A motor's leads come up through a hole in the top of the moving arm and go on to its plugs. They need a fixed point just above the hole, so that the swing of the arm does not work the plugs loose. The bundle is up to 8 mm thick and is held by a 3.6 mm cable tie.

Two M4 screws already pass down through the arm's top here, 28 mm apart, to hold a duct underneath; use them. With their midpoint on the arm's top as datum and y pointing away from the motor, the cable hole's centre is at x = -37, y = -1 mm. Its plastic bush has a rim of 23.6 mm diameter. The motor's plate ends at y = -7 mm, and a cover's flange begins at y = +11.5 mm. The leads rise at about x = -30 mm. One stay goes on each side of the motor, 800 a year in all.

The stay only has to hold light leads, so a bent strip of 1.2 mm 5052 will do, laser-cut and anodised. It is 12 mm wide, which leaves 1 mm to the motor's plate.

The foot lies on the arm under both existing screws, in two 4.5 mm holes. Two screws stop it from turning, and no new holes are needed in the arm. At x = -25 mm the strip bends up, 0.2 mm clear of the bush's rim, so the leads rise straight past its face.

The upright is 19 mm high. Two notches, centred 13 mm above the arm, narrow it to 8 mm, the width of the bundle. The tie goes round leads and strip together and cannot slide off. The notches are 6 mm high for the 3.6 mm tie. The strip is symmetrical across its width, so the same piece serves both sides of the motor.

CAD program (FreeCAD, mm):

```python
"""Lead stay. Stands on the top wall under a guard's screws, and holds the leads over their bush."""

import math
import FreeCAD as App
import Part
from FreeCAD import Vector

CLEAR = {3: 3.4, 4: 4.5, 5: 5.5, 6: 6.6, 8: 9}
SKIN, SKIN_R = 1.2, 1.2  # aluminium covers: thickness, inside bend radius
SHEET = 2


def strip(x0, x1, z1, width, t, r):
    """A strip bent up at x0, with its outside faces on x = x0 and z = 0."""
    def at(x, z):
        return Vector(x, -width / 2, z)

    def bend(radius):
        """The ends and the middle of an arc about the bend's centre."""
        c, m = r + t, radius * math.sqrt(0.5)
        return at(x0 + c - radius, c), at(x0 + c - m, c - m), at(x0 + c, c - radius)

    outer, inner = bend(r + t), bend(r)
    section = Part.Wire([
        Part.LineSegment(at(x0, z1), outer[0]).toShape(),
        Part.Arc(*outer).toShape(),
        Part.LineSegment(outer[2], at(x1, 0)).toShape(),
        Part.LineSegment(at(x1, 0), at(x1, t)).toShape(),
        Part.LineSegment(at(x1, t), inner[2]).toShape(),
        Part.Arc(*reversed(inner)).toShape(),
        Part.LineSegment(inner[0], at(x0 + t, z1)).toShape(),
        Part.LineSegment(at(x0 + t, z1), at(x0, z1)).toShape(),
    ])
    return Part.Face(section).extrude(Vector(0, width, 0))


TIE_W = 4.8
TIE_T = 1.2


def tie_slots(bundle, z, start):
    width, height = 2 * TIE_T, TIE_W + 1.2
    return [
        Part.makeBox(SHEET, width, height, Vector(start, side * (bundle + TIE_T) - width / 2, z - height / 2))
        for side in (-1, 1)
    ]


GUARD_SCREW_X = (-14, 14)
LEAD_BUNDLE = 4
TIE_STRIP = 6
STAY_X = -25
STAY_TIE_Z = 13

stay = strip(STAY_X, GUARD_SCREW_X[1] + TIE_STRIP, STAY_TIE_Z + TIE_STRIP, 2 * TIE_STRIP, SKIN, SKIN_R)
guard_screws = [Part.makeCylinder(CLEAR[4] / 2, SKIN, Vector(x, 0, 0)) for x in GUARD_SCREW_X]
stay = stay.cut(tie_slots(LEAD_BUNDLE, STAY_TIE_Z, STAY_X) + guard_screws)

result = stay.removeSplitter()
Part.show(result)
```
